An idle rope wheel has to turn on a fixed axle that is held at one end only. Design the hub between them.

Datum: the hub's face that the wheel seats on, positive towards the axle's support.
- The wheel seats with the floor of a recess, 282 mm in diameter and 3 mm deep. It has a 210 mm centring bore and, on the negative side, a 23 mm web, spot-faced to 20 mm under the screw heads. Twelve M16 × 40 screws on a 250 mm circle hold it, the same pattern as on a gearbox flange elsewhere.
- The axle takes two tapered roller bearings, 70 × 110 × 25 mm, filling -20 to 5 and 65 to 90.
- A 3 mm toothed disc for a speed sensor, with a 136.6 mm bore, lies at 20 to 23. Four M6 × 20 screws hold it on the 250 mm circle, between the others.
- The ropes press the wheel with up to 135 kN, about 50 mm from the datum.

Outdoor use, 12 a year.

The hub is a barrel with a flange, all round one axis. I turn it from one piece of C45, because a weld would sit at the flange's root, where the load passes.

The barrel is 136 mm in diameter and reaches from -20 to 90. Each 110 mm seat has a 13 mm wall. Between the seats the bore narrows to 100 mm, so each outer ring rests on a 5 mm shoulder. With the bearings at both ends, the rope's push falls between them.

The flange is 276 mm in diameter, which leaves 3 mm all round in the wheel's recess, and 20 mm thick. The screws pass the 20 mm of web under their heads and fill the flange's full thread. A 10 mm long pilot, 209.95 mm in diameter, centres the wheel. The offset push makes 135 kN × 50 mm = 6.75 kN m, at most 4 × 6.75 / (12 × 0.25) = 9 kN per screw, which is little for an M16. Four M6 threads hold the toothed disc, centred by the barrel.

The model, in CadQuery:

```python
"""Counter hub. It has the pilot and bolt circle of the gearbox flange, so that the same wheel fits either."""

import cadquery as cq

WEB = 20
FLANGE_SCREWS = 12
OUTPUT_PILOT = 210
OUTPUT_CIRCLE = 250
OUTPUT_FLANGE = 276
COUNTER_FLANGE, COUNTER_BARREL, COUNTER_BEARING = 20, 136, (70, 110, 25)  # 32014
COUNTER_HUB = (-WEB, 90)
TURNED_PRESS = 0.04
COUNTER_SEAT = COUNTER_BEARING[1] - TURNED_PRESS


def stepped(steps, bores, edge=0.5):
    """A turned profile from (diameter, from, to) steps outside and inside, with its four ends chamfered."""
    def side(run, way):
        points = [(d / 2, z) for d, start, end in run for z in (start, end)]
        (r0, z0), (r1, z1) = points[0], points[-1]
        return [(r0 - way * edge, z0), (r0, z0 + edge), *points[1:-1], (r1, z1 - edge), (r1 - way * edge, z1)]
    return side(steps, 1) + side(bores, -1)[::-1]


(start, end), seat, width = COUNTER_HUB, COUNTER_SEAT, COUNTER_BEARING[2]
profile = stepped(
    [(COUNTER_BARREL, start, -10), (OUTPUT_PILOT - 0.05, -10, 0), (OUTPUT_FLANGE, 0, COUNTER_FLANGE), (COUNTER_BARREL, COUNTER_FLANGE, end)],
    [(seat, start, start + width), (100, start + width, end - width), (seat, end - width, end)],
    1,
)

hub = cq.Workplane("XZ").polyline(profile).close().revolve(360, (0, 0, 0), (0, 1, 0))
hub = (
    hub.copyWorkplane(cq.Workplane("XY", origin=(0, 0, COUNTER_FLANGE)))
    .polarArray(OUTPUT_CIRCLE / 2, 180 / FLANGE_SCREWS, 360, FLANGE_SCREWS)
    .hole(16)
    .polarArray(OUTPUT_CIRCLE / 2, 30, 360, 4)
    .hole(6)
)

result = hub
```
